- Joins a rubber tyre to the gearmotor of a 150 g robot; 900 rpm, 39 N mm when stalled.
- Datum: the gearmotor's front face.
- Shaft: 3 mm, 2.5 mm over its flat, ending at 9.3 mm.
- Tyre: 11 mm wide, from 2 to 13 mm; bore 19.5 mm, with a groove 0.6 mm deep round its middle.
- Fixed pads, 7 mm across, face the wheel at 1.7 mm and 13.3 mm. They, not the tyre, must take side knocks.
- A fixed M3 screw points inward on the axis, its tip at 10.3 mm. It should catch the wheel in a 100 N landing but not touch it in normal running.
- Make 10 a year, as light as possible.

Printed ABS is light and gives the D-shaped bore without a further operation. The hub is printed on its inner face with the bores upright.

The D bore is 7.3 mm deep, so the shaft's end bottoms in it and sets the hub 2 mm from the gearmotor, with 0.3 mm to each pad. It has 0.2 mm of play for glue, and a 1.5 mm vent in its floor lets trapped air and glue out. The flat carries the torque.

From outside, a 3.6 mm bore takes the M3 screw with 0.3 mm of clearance all round. It is deep enough to leave 0.4 mm at the tip, so the pad meets the hub first.

The rim is 20 mm across and stretches the tyre by 0.5 mm; a 0.6 mm bead fits its groove. A 0.9 mm rim wall, a 0.8 mm web with four 5 mm holes and four low spokes keep it light.

CAD program (CadQuery, mm):

```python
"""Wheel hub. Its inner face lies at z = 0, 2 mm out from the gearmotor's front face; z points outward."""

import math

import cadquery as cq

WHEEL_W = 11
WHEEL_Y = 43.3
WALL = 1
COVER = 0.8
TAIL_Y = 42.3
VENT = 1.5
LEAD_IN = 0.3
N20_SHAFT = 3
N20_FLAT = 2.5
N20_SHAFT_L = 9.3
N20_Y = TAIL_Y - WALL
RIM_D = 20
RIM_WALL = 0.9
HUB_D = 6
WEB_HOLE = 5
BEAD = 0.6
HUB_STOP = 0.6
HUB_PLAY = 0.2
STUB_BORE = 3.6
HUB_SEAT = N20_Y + N20_SHAFT_L - WHEEL_Y  # the shaft's end bottoms in the hub and so places the wheel


def d_section(play=0):
    """The N20's 3 mm shaft, 2.5 over its flat."""
    radius = (N20_SHAFT + play) / 2
    flat = N20_FLAT + play / 2 - N20_SHAFT / 2
    half = math.sqrt(radius**2 - flat**2)
    return cq.Workplane("XY").moveTo(-half, flat).threePointArc((0, -radius), (half, flat)).close()


rim, inside, middle = RIM_D / 2, RIM_D / 2 - RIM_WALL, WHEEL_W / 2
part = (
    cq.Workplane("XZ")
    .polyline([(0, 0), (rim - LEAD_IN, 0), (rim, LEAD_IN), (rim, middle - 2 * BEAD), (rim + BEAD, middle - BEAD / 2), (rim + BEAD, middle + BEAD / 2), (rim, middle + 2 * BEAD),
               (rim, WHEEL_W), (inside, WHEEL_W), (inside, COVER), (HUB_D / 2, COVER), (HUB_D / 2, WHEEL_W), (0, WHEEL_W)])
    .close()
    .revolve(360, (0, 0), (0, 1))
)

# Spokes with holes between them, a D bore whose floor has a vent for the glue, and a bore that runs clear of the fixed M3 screw and lands on it in a knock
spokes = (
    cq.Workplane("XY")
    .polarArray((HUB_D / 2 + inside) / 2, 45, 360, 4)
    .box(inside - HUB_D / 2 + 0.6, RIM_WALL, WHEEL_W / 3, centered=(True, True, False))
)
web_holes = (
    cq.Workplane("XY")
    .polarArray((HUB_D / 2 + inside) / 2, 0, 360, 4)
    .circle(WEB_HOLE / 2)
    .extrude(WHEEL_W)
)
lead_in = cq.Solid.makeCone((N20_SHAFT + HUB_PLAY) / 2 + LEAD_IN, (N20_SHAFT + HUB_PLAY) / 2 - 0.6, LEAD_IN + 0.6)

result = (
    part.union(spokes)
    .cut(web_holes)
    .cut(d_section(HUB_PLAY).extrude(HUB_SEAT))
    .cut(cq.Workplane("XY").circle(VENT / 2).extrude(WHEEL_W))
    .cut(cq.Workplane(obj=lead_in))
    .faces(">Z")
    .workplane(origin=(0, 0, 0))
    .cskHole(STUB_BORE, STUB_BORE + 2 * LEAD_IN, 90, WHEEL_W - HUB_SEAT - HUB_STOP)
)
```
